Strapped to a fingertip, this part slides on a rod of a hand-worn haptic device until a lever jams on the rod. From the rod's axis, x = 0 at the outer end, +x toward the thumb, finger at -z; mm:
- rod 3.5; brass liner 4.45, its flange against a face at x 19;
- lever 5.2 wide on a 1.5 x 10 dowel at x 27.6, z -14.5; open, its jaw fills x 24.1 to 33.1 and reaches z 5.8; it swings 8° outward;
- an elastic ring pulls the lever's top toward x 34.6;
- gearmotor 6 x 16 from x 19, axis y -7.8, z 0.6, with a drum outside it; a 0.4 line goes from x 17 round a 1.6 rivet to the lever at z -5.4;
- a cap over the drum, seated at x 13.5, with a spigot 5.9 x 0.8 and a key 1 wide toward the rod; the motor's wire pair, 1.5 across, leaves toward the thumb;
- finger pad, 5.1 tall round z -13.5, on a 1.5 pin along z at x 32.4;
- target disc at x 0, holes at z ±5.

The finger pulls 106 N toward the thumb and must never set the lever. Sixty yearly.

The finger's pin stands in two ears of this body, not in the lever, so the finger can't cock the brake. From there the 106 N pass to the lever's dowel through two cheeks, 2.2 mm thick: 106 / (2 x 2.2 x 1.5) = 16 MPa, which PA12 bears.

So many bores and slots in one small piece suit nylon powder printing, with the bores upright. Afterwards the liner's seat is reamed, and the steady bore, motor pocket and pin holes are drilled to size.

The rod is guided on both sides of the jaw: by the liner, and by a 3.6 mm steady bore beyond the lever. The lever drops into a slot with 0.2 mm of play on each side. An open hook behind it takes the elastic ring.

The motor sits in an eight-sided housing, 8.4 mm across, beside the rod. The line is laid in from below through an open groove. Two 1.5 mm struts carry the disc's flange in front of the housing.

The part in CadQuery (millimetres):

```python
"""Slider body. The finger hangs on this body and not on the lever, so nothing that it does can set the brake."""

import math
import cadquery as cq

ROD_D = 3.5
EDGE, PIN_EDGE = 0.3, 0.2           # lead-in chamfers, and those of the pins' holes
DISC_T = 0.35
PEG_D = 1.4
PEG_AT = 5
FLANGE_T, FLANGE_H, STRUT_W, STRUT_T, STRUT_END = 1.8, 14.8, 6.4, 1.5, 19
MOTOR_Y, MOTOR_Z = -7.8, 0.6
HOUSING_AF, HOUSING_FROM, NOSE_FROM, HOUSING_TO, NOSE_AF = 8.4, 13.5, 38, 41.5, 6
CAP_SPIGOT = 0.8
CAP_KEY = 1
CAP_PLAY = 0.2
NOSE_LUG = (10, 13, 19)             # tip, full section, end
LUG_H, WEB_Z, RIB_FROM, RIB_FOOT_Z = 8.8, -2.8, 20, -10.5
BLOCK_TO, BLOCK_H, BLOCK_CORNER, CHEEK_WALL, CHEEK_T = 37, 6.6, 0.6, 1.4, 2.2  # the cheeks beside the jaw, and below it
GUIDE_D = ROD_D + 0.1               # bored in the sleeve, and drilled in the steady beyond the lever
SLEEVE_SEAT_D = 4.5
BRACKET_ROOT, BRACKET_BACK, BRACKET_FLARE_Z, BRACKET_FRONT, FOOT_Z = 23, 25, -7, 29.3, -19
HINGE_X, HINGE_EAR_R, EAR_TOP, FORK_TOP, FORK_BOTTOM = 32.4, 2.7, -8.2, -10.8, -16.3
NOTCH_Z, NOTCH_H, NOTCH_DEPTH, BRACKET_FILLET = -17.2, 1.2, 1.2, 4
HINGE_D = 1.5
MOTOR_L = 16
MOTOR_FROM = 19
POCKET_D = 6.1
POCKET_TO = MOTOR_FROM + MOTOR_L - 0.15  # the motor's chamfer seats on the drill's cone
DRUM_CORE = 3
DRUM_L = 3.2
DRUM_FLANGE = 0.8
DRUM_FROM = 15.4
DRUM_MID = DRUM_FROM + DRUM_L / 2
LINE_D, LINE_WAY_Y = 0.4, -1.5      # braided polyethylene; the side of its open groove
RIVET_D = 1.6
RIVET_L = 4
RIVET_HOLE = 1.65
RIVET_Y = -3.5
RIVET_Z = -4.6
RIVET_X, RIVET_HOLE_L = DRUM_MID + (RIVET_D + LINE_D) / 2, RIVET_L + 0.2
POST_T, POST_LIP = 1.5, 0.7         # the tendon's hook on the slider
TENDON_T = 0.44
PAIR_D = 1.5
LEVER_X, LEVER_W, ARM_T, SIDE_PLAY = 27.6, 5.2, 3, 0.2
PIVOT_Z = -14.5
PIVOT_SEAT = 1.45
JAW_L = 9
JAW_H = 7.4
JAW_TOP = 5.8
LEVER_FILLET = 0.9
LEVER_HEEL = PIVOT_Z - ARM_T / 2
LOCK_ANGLE = 8                      # where it bites on a new rod
JAW_MID = round(-PIVOT_Z * math.tan(math.radians(LOCK_ANGLE / 2)), 1)  # the point of the jaw that is on the rod's axis both open and cocked
JAW_IN = JAW_MID + JAW_L / 2
BLOCK_FROM, SLOT_HALF = LEVER_X + JAW_IN, LEVER_W / 2 + SIDE_PLAY
BLOCK_HALF, BRACKET_HALF = SLOT_HALF + CHEEK_WALL, SLOT_HALF + CHEEK_T
TENDON_Z = JAW_H / 2 + LEVER_FILLET


def across(x, y=0, z=0):
    return cq.Workplane("YZ", origin=(x, y, z))


def bore_x(d, x0, x1, y=0, z=0):
    """A round bar along x, to add or to cut."""
    return across(x0, y, z).circle(d / 2).extrude(x1 - x0)


def cone(r0, r1, height, at, into):
    return cq.Workplane(obj=cq.Solid.makeCone(r0, r1, height, cq.Vector(*at), cq.Vector(*into)))


def lead_in(d, x, into, y=0, z=0, size=EDGE):
    """The chamfer at the mouth of a bore along x."""
    return cone(d / 2 + size, d / 2, size, (x, y, z), (into, 0, 0))


def brick(x0, x1, y0, y1, z0, z1):
    return cq.Workplane("XY").box(x1 - x0, y1 - y0, z1 - z0, centered=False).translate((x0, y0, z0))


def octagon(flats):
    return cq.Sketch().regularPolygon(flats / 2 / math.cos(math.pi / 8), 8, 22.5)


def rounded(width, height, r):
    return cq.Sketch().rect(width, height).vertices().fillet(r)


DRILL_POINT = 0.3                   # height of a 118 degree point, in diameters


def hinge_ear(z):
    reach = math.hypot(HINGE_X - BRACKET_FRONT, BRACKET_HALF)
    turn = math.atan2(BRACKET_HALF, BRACKET_FRONT - HINGE_X) - math.acos(HINGE_EAR_R / reach)
    x, y = HINGE_X + HINGE_EAR_R * math.cos(turn), HINGE_EAR_R * math.sin(turn)
    return (
        cq.Workplane("XY", origin=(0, 0, z))
        .moveTo(x, y)
        .lineTo(BRACKET_FRONT, BRACKET_HALF)
        .lineTo(BRACKET_FRONT, -BRACKET_HALF)
        .lineTo(x, -y)
        .threePointArc((HINGE_X + HINGE_EAR_R, 0), (x, y))
        .close()
    )


tip, full, lug_end = NOSE_LUG

# motor housing
body = across(HOUSING_FROM, MOTOR_Y, MOTOR_Z).placeSketch(octagon(HOUSING_AF)).extrude(NOSE_FROM - HOUSING_FROM)
body = body.union(
    across(NOSE_FROM, MOTOR_Y, MOTOR_Z)
    .placeSketch(octagon(HOUSING_AF), octagon(NOSE_AF).moved(cq.Location(cq.Vector(0, -MOTOR_Z, HOUSING_TO - NOSE_FROM))))
    .loft(ruled=True)
)

# outer lug with its round nose
body = body.union(across(full).placeSketch(rounded(STRUT_W, LUG_H, 1)).extrude(lug_end - full))
body = body.union(
    across(full)
    .placeSketch(rounded(STRUT_W, LUG_H, 1), rounded(STRUT_W - 0.2, STRUT_W, 2.8).moved(cq.Location(cq.Vector(0, 0, tip - full))))
    .loft(ruled=True)
)
body = body.union(brick(HOUSING_FROM, lug_end, MOTOR_Y, 0, WEB_Z, LUG_H / 2))

# stand-off: flange and two struts
body = body.union(across(0).placeSketch(rounded(STRUT_W + 0.8, FLANGE_H, 0.8)).extrude(FLANGE_T))
root, knee = FLANGE_H / 2 - EDGE, (STRUT_END - 4, LUG_H / 2 + STRUT_T)
strut = (
    cq.Workplane("XZ")
    .moveTo(STRUT_END, LUG_H / 2 - 1)
    .lineTo(full + 0.5, LUG_H / 2 - 1)
    .lineTo(full + 0.5, LUG_H / 2 + 0.2)
    .lineTo(FLANGE_T, root - STRUT_T)
    .lineTo(FLANGE_T, root)
    .lineTo(*knee)
    .tangentArcPoint((STRUT_END, LUG_H / 2 - 0.2), relative=False)
    .close()
    .extrude(STRUT_W / 2, both=True)
)
body = body.union(strut).union(strut.mirror("XY"))
for s in (1, -1):
    body = body.union(bore_x(PEG_D, -DISC_T, 0, z=s * PEG_AT))

# the block round the jaw grows out of the lug, and a rib at the housing runs down into the bracket; the cocked tendon passes over its top
body = body.union(
    across(full)
    .placeSketch(
        rounded(STRUT_W, BLOCK_H, BLOCK_CORNER),
        rounded(2 * BLOCK_HALF, BLOCK_H, BLOCK_CORNER).moved(cq.Location(cq.Vector(0, 0, lug_end - full))),
    )
    .loft(ruled=True)
)
body = body.union(
    across(lug_end, (MOTOR_Y + BLOCK_HALF) / 2)
    .placeSketch(rounded(BLOCK_HALF - MOTOR_Y, BLOCK_H, BLOCK_CORNER))
    .extrude(BLOCK_TO - lug_end)
)
# the rib's arc leaves the bracket's back upright
run, rise = BRACKET_BACK - RIB_FROM, -BLOCK_H / 2 - RIB_FOOT_Z
rib_r, half_turn = (run**2 + rise**2) / (2 * run), math.atan2(run, rise)
rib_mid = (BRACKET_BACK - rib_r * (1 - math.cos(half_turn)), RIB_FOOT_Z + rib_r * math.sin(half_turn))
body = body.union(
    cq.Workplane("XZ", origin=(0, -SLOT_HALF, 0))
    .moveTo(RIB_FROM, -BLOCK_H / 2)
    .threePointArc(rib_mid, (BRACKET_BACK, RIB_FOOT_Z))
    .lineTo(BRACKET_FRONT, RIB_FOOT_Z)
    .lineTo(BRACKET_FRONT, BLOCK_H / 2)
    .lineTo(BRACKET_ROOT, BLOCK_H / 2)
    .lineTo(lug_end, LUG_H / 2)
    .lineTo(lug_end, -BLOCK_H / 2)
    .close()
    .extrude(CHEEK_T)
)

# the bracket
bracket = (
    cq.Workplane("XZ")
    .polyline([
        (BRACKET_ROOT, WEB_Z), (BRACKET_ROOT, -BLOCK_H / 2), (BRACKET_BACK, BRACKET_FLARE_Z), (BRACKET_BACK, FOOT_Z), (BRACKET_FRONT, FOOT_Z),
        (BRACKET_FRONT, FORK_TOP), (HINGE_X - 1, FORK_TOP), (HINGE_X + HINGE_EAR_R, -BLOCK_H / 2), (HINGE_X + HINGE_EAR_R, WEB_Z),
    ])
    .close()
    .extrude(BRACKET_HALF, both=True)
    .edges(cq.selectors.NearestToPointSelector((BRACKET_BACK, 0, BRACKET_FLARE_Z)))
    .fillet(BRACKET_FILLET)
)
notch = cq.Workplane("XZ").center(BRACKET_BACK, NOTCH_Z).slot2D(2 * NOTCH_DEPTH, NOTCH_H).extrude(BRACKET_HALF, both=True)
body = body.union(bracket.cut(notch))
for low, high in ((FOOT_Z, FORK_BOTTOM), (FORK_TOP, EAR_TOP)):
    body = body.union(hinge_ear(low).extrude(high - low))

# the lever's slot, open above and toward the line; the jaw rests on its end
arm_room = LEVER_X + ARM_T / 2 + SIDE_PLAY
for room in (
    brick(lug_end, arm_room, -SLOT_HALF, SLOT_HALF, LEVER_HEEL - 2 * SIDE_PLAY, LUG_H),
    brick(arm_room, BLOCK_FROM, -SLOT_HALF, SLOT_HALF, EAR_TOP, LUG_H),
    brick(BLOCK_FROM, BLOCK_TO, -SLOT_HALF, SLOT_HALF, EAR_TOP, -BLOCK_H / 2),
    brick(BRACKET_BACK, BRACKET_BACK + NOTCH_DEPTH, -SLOT_HALF, SLOT_HALF, NOTCH_Z, LEVER_HEEL),
):
    body = body.cut(room)
body = body.cut(cq.Workplane("XZ").center(LEVER_X, PIVOT_Z).circle(PIVOT_SEAT / 2).extrude(BRACKET_HALF, both=True))
body = body.cut(cq.Workplane("XY", origin=(HINGE_X, 0, FOOT_Z)).circle(HINGE_D / 2).extrude(EAR_TOP - FOOT_Z))

# the tendon's post
back = BLOCK_FROM + POST_T
body = body.union(
    cq.Workplane("XZ")
    .polyline([
        (BLOCK_FROM, BLOCK_H / 2), (back, BLOCK_H / 2), (back, TENDON_Z + TENDON_T / 2), (back + POST_LIP, JAW_TOP - EDGE),
        (back + POST_LIP, JAW_TOP), (BLOCK_FROM, JAW_TOP),
    ])
    .close()
    .extrude(LEVER_W / 2, both=True)
)

# bores for rod, sleeve, motor and leads, and the cap's keyway
motor_end, key = MOTOR_FROM + MOTOR_L, (CAP_KEY + CAP_PLAY) / 2
for bore in (
    bore_x(SLEEVE_SEAT_D + EDGE, 0, FLANGE_T),
    bore_x(SLEEVE_SEAT_D, tip, lug_end),
    lead_in(SLEEVE_SEAT_D, lug_end, -1, size=PIN_EDGE),
    bore_x(GUIDE_D, BLOCK_FROM, BLOCK_TO),
    lead_in(GUIDE_D, BLOCK_TO, -1),
    bore_x(POCKET_D, HOUSING_FROM, POCKET_TO, MOTOR_Y, MOTOR_Z),
    lead_in(POCKET_D, HOUSING_FROM, 1, MOTOR_Y, MOTOR_Z),
    cone(POCKET_D / 2, 0, DRILL_POINT * POCKET_D, (POCKET_TO, MOTOR_Y, MOTOR_Z), (1, 0, 0)),
    bore_x(4.2, motor_end, motor_end + 2, MOTOR_Y, MOTOR_Z),
    bore_x(PAIR_D + EDGE, motor_end, HOUSING_TO, MOTOR_Y, MOTOR_Z),
    brick(HOUSING_FROM, HOUSING_FROM + CAP_SPIGOT + CAP_PLAY, MOTOR_Y, MOTOR_Y + HOUSING_AF / 2, MOTOR_Z - key, MOTOR_Z + key),
):
    body = body.cut(bore)

# the pull line is laid in from below: out of a slot under the drum, and round the rivet toward the lever
x0, x1 = DRUM_FROM + DRUM_FLANGE, DRUM_FROM + DRUM_L - DRUM_FLANGE
body = body.cut(brick(x0, x1, MOTOR_Y, RIVET_Y - 1, -LUG_H, MOTOR_Z - DRUM_CORE / 2))
body = body.cut(brick(x0, lug_end, RIVET_Y - 1, LINE_WAY_Y, -LUG_H, WEB_Z))
body = body.cut(cq.Workplane("XY", origin=(RIVET_X, RIVET_Y, RIVET_Z)).circle(RIVET_HOLE / 2).extrude(RIVET_HOLE_L))
body = body.cut(cone(RIVET_HOLE / 2, 0, DRILL_POINT * RIVET_HOLE, (RIVET_X, RIVET_Y, RIVET_Z + RIVET_HOLE_L), (0, 0, 1)))
for d, mouth, into in (
    (PIVOT_SEAT, (LEVER_X, BRACKET_HALF, PIVOT_Z), (0, -1, 0)),
    (HINGE_D, (HINGE_X, 0, FOOT_Z), (0, 0, 1)),
    (RIVET_HOLE, (RIVET_X, RIVET_Y, WEB_Z), (0, 0, 1)),
):
    body = body.cut(cone(d / 2 + PIN_EDGE, d / 2, PIN_EDGE, mouth, into))

result = body
```
